- One of two opposite supports that keep a loose round wok centred on a hob, sideways and fore and aft, while a stirrer works in it.
- Datum: the hob's axis and the deck's upper face.
- The wok stands 1.5 mm above the deck. Its wall leans out by 17 degrees; 72 mm above the deck its outer radius is 141.75 mm.
- A lid's edge comes down to 74 mm above the deck, out to a radius of 157 mm.
- The deck is 1 mm stainless sheet. Its upper face is free from 147 mm off the axis to its edge at 190 mm. Under it a welded ring of 1 mm sheet reaches out to 166 mm; a 7 mm hole in the ring, 159 mm off the axis on each support's middle line, leaves room for one rivet.
- Side push: 31 N, all on one support, when a stirring blade's tip jams.
- The wok is dropped in and lifted out all day, in steam and oil.
- 3,000 a year.

It must hold a wall high above a thin deck, yet stay under the lid. A folded strip of 2 mm 304 does that, cut by laser and bent twice.

The upright is 68 mm wide, stands 149 mm from the axis and ends 72 mm above the deck, 2 mm under the lid. With 31 N at the top, its root sees 31 × 71 / (68 × 2² / 6) = 49 MPa, well below 304's yield.

The top folds inward and ends in an arc of 50 degrees, 0.3 mm off the wok's wall. A straight edge would touch at one point and stop sideways motion only. The arc also holds fore and aft. Its tips are rounded by 2 mm.

The arc's arms set the strip's width. A strip of 35 mm would do for the upright, but each arm would leave it through a neck 5 mm wide. With 31 N at the tip, the neck would see 31 × 43 / (2 × 5² / 6) = 160 MPa from the push, and the leaning wall also presses down with 31 × tan 17° = 9.5 N, which would add 9.5 × 42 / (5 × 2² / 6) = 120 MPa; together that is 280 MPa, over 304's yield of about 210 MPa. At 68 mm the arms are shorter and 7.9 mm wide at their roots, and see 31 × 28 / (2 × 7.9² / 6) + 9.5 × 27 / (7.9 × 2² / 6) = 90 MPa.

The foot runs outward to 185 mm, away from the hob. Three 4.1 mm holes, one near the upright and two further out, take rivets, which spread the tilting load over the thin deck.

The model, in build123d:

```python
"""Wok bracket."""

import math
from build123d import *

cos = lambda degrees: math.cos(math.radians(degrees))
tan = lambda degrees: math.tan(math.radians(degrees))
UP = (Align.CENTER, Align.CENTER, Align.MIN)
HOB_PROUD = 1.5
BRACKET_T, BRACKET_W, BRACKET_X, BRACKET_END, BRACKET_H = 2, 68, 149, 185, 72  # so wide that the arc's arms are short, with strong roots
CRADLE_ANGLE, CRADLE_R, CRADLE_GAP = 25, 150, 0.3  # under the lid each bracket ends in an arc that seats the wok's wall, across and fore and aft
BRACKET_RIVETS, RIVET_HOLE = [(159, 0), (178.5, -10.5), (178.5, 10.5)], 4.1
WOK_FLAT_R = 98
WOK_CORNER_R = 30
WOK_FLARE = 17
WOK_KNEE = WOK_FLAT_R + WOK_CORNER_R * tan((90 - WOK_FLARE) / 2)  # where floor and wall would meet


def outline(points, plane=Plane.XY):
    """A sketch through corners (x, y), or (x, y, radius) where they are round."""
    with BuildSketch(plane) as sketch:
        with BuildLine():
            Polyline(*[p[:2] for p in points], close=True)
        make_face()
        for x, y, radius in (p for p in points if len(p) == 3):
            fillet(sketch.vertices().sort_by_distance((x, y, 0))[0], radius)
    return sketch.sketch


def folded(line, thick, plane=Plane.XY):
    """The section of a wall that lies to the left of a line of points (x, y, inside radius)."""
    ways = [Vector(b[0] - a[0], b[1] - a[1]).normalized() for a, b in zip(line, line[1:])]
    near, far = [], []
    for point, a, b in zip(line, ways[:1] + ways, ways + ways[-1:]):
        over = Vector(-a.Y - b.Y, a.X + b.X) * (thick / (1 + a.dot(b)))
        left = a.cross(b).Z > 0
        near.append((*point[:2], *[r + thick * left for r in point[2:]]))
        far.append((point[0] + over.X, point[1] + over.Y, *[r + thick * (not left) for r in point[2:]]))
    return outline(near + far[::-1], plane)


wok_r = lambda z, off=0: WOK_KNEE + z * tan(WOK_FLARE) + off / cos(WOK_FLARE)  # the wall's radius, or that of a face off it

seat, root, under = wok_r(BRACKET_H - HOB_PROUD) + CRADLE_GAP, BRACKET_X - 1.5 * BRACKET_T, BRACKET_H - BRACKET_T
with BuildPart() as bracket:
    extrude(folded([(root, under), (BRACKET_X, under, BRACKET_T), (BRACKET_X, 0, BRACKET_T), (BRACKET_END, 0)], BRACKET_T, Plane.XZ), BRACKET_W / 2, both=True)
    fillet(bracket.edges().filter_by(Axis.Z).group_by(Axis.X)[-1], 3)
    with BuildSketch(Plane.XY.offset(under)) as cradle:
        Polygon((0, 0), (root, -root * tan(CRADLE_ANGLE)), (root, root * tan(CRADLE_ANGLE)), align=None)
        Circle(CRADLE_R, mode=Mode.INTERSECT)
        Circle(seat, mode=Mode.SUBTRACT)
        fillet([v for v in cradle.vertices() if v.X < root - 1], 2)
    extrude(amount=BRACKET_T)
    with Locations(*BRACKET_RIVETS):
        Cylinder(RIVET_HOLE / 2, BRACKET_T, align=UP, mode=Mode.SUBTRACT)

result = bracket.part
```
